Light from five lamps, 7 mm apart, has to cross a wet space inside a pool robot, from a clear lens in a sealed box to a dark window in the outer skin, without one lamp lighting its neighbour's spot. Take as datum the shell's floor and the line between two 3.5 mm screws that stand 90 mm apart in it: the lamps' axes lie 7.5 mm above the floor, the lens ends 19.4 mm in front of the line, the window's inner face lies about 17 mm behind it at the lamps' height and leans forward as it rises, and the window's two bosses, 7 mm across, come down round the screws to 1.6 mm above the floor. One goes into each of 30,000 robots a year.

Separate light guides would be five small parts to place, so all five are moulded with their carrier in clear PC, in a polished mould.

Each guide is a bar 5 mm wide, 4 mm high and 33 mm long. Once the light is in the guides, the 2 mm gaps between them keep it apart, and the carrier is narrow where it bridges them. They start 1.9 mm from the lens and end about 0.6 mm short of the window at their upper edge, so they touch neither.

The carrier is a bridge 2 mm thick and 10 mm wide, but only 2 mm wide between the guides, raised 5.5 mm above the floor to put the guides on the lamps' axes. It ends in two ears 1.6 mm thick, which fill the space under the window's bosses. The window's own screws pass through 3.9 mm holes and clamp them, so the bar needs no fasteners of its own.

The narrow stretches keep light in one guide from crossing to the next through the carrier. The carrier is clear too, and joins the lower half of all the guides: if it were 10 mm wide there as well, light more than 11° off their axis could cross the 2 mm gap through it, and the guides carry light up to 33° off it under water and 39° dry. At a width of 2 mm, light would have to run 45° off the axis to cross.

Light also strays before it reaches the guides. The lamps' board ends 3.1 mm short of the lens, which is 4 mm thick, so what leaves a lamp more than about 34° off the axis enters the next guide. No shape of the bar cures that, so the board's designer is asked for lamps of a narrow-beam type, with half their brightness left at 15° off the axis. If the beam fades as a bell curve, 0.5^((34/15)²), or about 3%, is left at 34°.

The model, in build123d:

```python
"""Light bar."""

import math
from functools import cache
from build123d import *

DRAFT = 0.6
SIDES = (1, -1)
UP = (0, 0, 1)
ADD = Mode.ADD
CUT = Mode.SUBTRACT
BASE = (Align.CENTER, Align.CENTER, Align.MIN)
CLEAR = {2.9: 3.2, 3.5: 3.9, 4.2: 4.6}
TROUGH_Y = 96
TROUGH = [(65, 164.5), (96, 204)]
WINDOW_SCREWS = [(s * 45, 114) for s in SIDES]
LAMP_Z, LAMP_XS, EAR_T = 172, (-14, -7, 0, 7, 14), 1.6


def lean(height, draft=DRAFT):
    return height * math.tan(math.radians(draft))


def pegs(spots, way, d, length, mode=ADD, draft=DRAFT):
    """Round bosses or holes of diameter d at each spot, narrowing along way."""
    with Locations(*[Plane(spot, z_dir=way) for spot in spots]):
        if draft:
            Cone(d / 2, d / 2 - lean(length, draft), length, align=BASE, mode=mode)
        else:
            Cylinder(d / 2, length, align=BASE, mode=mode)


def outline(points, radii=0):
    """A closed polygon, with one radius or one for each corner."""
    points = [Vector(p) for p in points]
    radii = radii if isinstance(radii, (list, tuple)) else [radii] * len(points)
    arcs, ends = [], []
    for a, b, c, r in zip(points[-1:] + points[:-1], points, points[1:] + points[:1], radii):
        u, v = (a - b).normalized(), (c - b).normalized()
        half = math.acos(u.dot(v)) / 2
        ends.append((b + u * (r / math.tan(half)), b + v * (r / math.tan(half))))
        arcs.append([Edge.make_three_point_arc(ends[-1][0], b + (u + v).normalized() * (r / math.sin(half) - r), ends[-1][1])] if r else [])
    return Wire([e for k, arc in enumerate(arcs) for e in (Edge.make_line(ends[k - 1][1], ends[k][0]), *arc)])


def block(xs, ys, zs, along="z", r=0, draft=DRAFT):
    """A box with corner radius r that narrows by the draft from the first to the second value along its axis."""
    spans = dict(x=xs, y=ys, z=zs)
    start, end = spans[along] if draft >= 0 else spans[along][::-1]
    first, second = {"x": "yz", "y": "zx", "z": "xy"}[along]
    grow = lean(abs(end - start), max(-draft, 0))
    w, h = (abs(spans[k][1] - spans[k][0]) / 2 + grow for k in (first, second))
    foot = Face(outline([(-w, -h), (w, -h), (w, h), (-w, h)], r + grow if r else 0))
    solid = Solid.extrude_taper(foot, (0, 0, abs(end - start)), abs(draft)) if draft else Solid.extrude(foot, (0, 0, abs(end - start)))
    unit = lambda k: Vector(*(float(k == axis) for axis in "xyz"))
    return Plane(Vector(*(start if k == along else sum(spans[k]) / 2 for k in "xyz")), x_dir=unit(first), z_dir=unit(along) * (end - start)) * solid


def about(centre, size):
    return centre - size / 2, centre + size / 2


def both(xs):
    return [tuple(s * x for x in xs) for s in SIDES]


@cache
def make_light_bar():
    """Five clear guides on a bridge lead the lamps' light from the box's lens to the window. The shell's floor is at z = 164.5 and the line between the screws at y = 114; y runs toward the window."""
    (x, y), floor, under = WINDOW_SCREWS[0], TROUGH[0][1], LAMP_Z - 2
    with BuildPart() as bar:
        add([block((7 - x, x - 7), about(y, 10), (floor, LAMP_Z)), *(block(xs, about(y, 9.6), (floor, floor + EAR_T)) for xs in both((x - 8, x + 5)))])
        add(block((9.2 - x, x - 9.2), about(y, 12), (floor - 1, under)), mode=CUT)
        # Between the guides the bridge is only 2 mm wide, so that light doesn't cross through it
        add([block((LAMP_XS[0], LAMP_XS[-1]), ys, (under - 1, LAMP_Z + 1), draft=-DRAFT) for ys in ((y - 7, y - 1), (y + 1, y + 7))], mode=CUT)
        add([block(about(at, 5), (TROUGH_Y + 0.5, 129.6), (under, LAMP_Z + 2), draft=1) for at in LAMP_XS])
        pegs([(*spot, floor) for spot in WINDOW_SCREWS], UP, CLEAR[3.5], EAR_T, CUT, 0)
    return bar.part


result = make_light_bar()
```
